- Supports the plain end of a cross shaft that drives a trolley's wheels by chain.
- Stands on a steel box tube 100 mm wide, whose top is flat over the middle 68 mm. This top is the datum.
- The shaft's axis must be 117.1 mm above the datum, level with a gearbox at the other end.
- The bearing is a pillow block: axis 47.6 mm above its foot, foot 167 x 48 mm and 21 mm thick, two M14 x 45 bolts 127 mm apart along the tube.
- Slotted shims, 4.5 mm in all when new, lie under the foot; more are added as chains wear.
- Chain pull: up to 6 kN, downward.
- Twelve a year.

The height follows from the stack: 117.1 less 47.6 for the bearing and 4.5 for the shims leaves 65 mm. I use a solid bar of S235, 60 mm wide and 65 mm high, sawn to 180 mm.

Solid bar lets the bolts thread straight into it. Two M14 holes, 30 mm deep, take the 19.5 mm of bolt left below foot and shims. Spare depth below the screw tips costs nothing. A folded or box-shaped stand would need loose nuts, held with a spanner through its open ends each time shims are added.

The bar is wider than the 48 mm foot and longer than its 167 mm, yet stays on the flat of the tube, which leaves room for a fillet weld along each side.

The model, in CadQuery:

```python
"""Riser. It lies along z from z = 0, with y upward: the datum, the tube's top, is at y = -32.5."""

import cadquery as cq

SIDES = (1, -1)
TRAVEL_PILLOW, RISER, RISER_LENGTH = (35, 47.6, 167, 127, 48, 14), (60, 65), 180  # UCP207
RISER_HOLES = [(0, (RISER_LENGTH + s * TRAVEL_PILLOW[3]) / 2) for s in SIDES]

w, h = RISER

piece = cq.Workplane("XY").rect(w, h).extrude(RISER_LENGTH)
holes = (
    cq.Workplane("XZ", origin=(0, h / 2, 0))
    .pushPoints(RISER_HOLES)
    .circle(TRAVEL_PILLOW[5] / 2)
    .extrude(30)
)

result = piece.cut(holes)
```
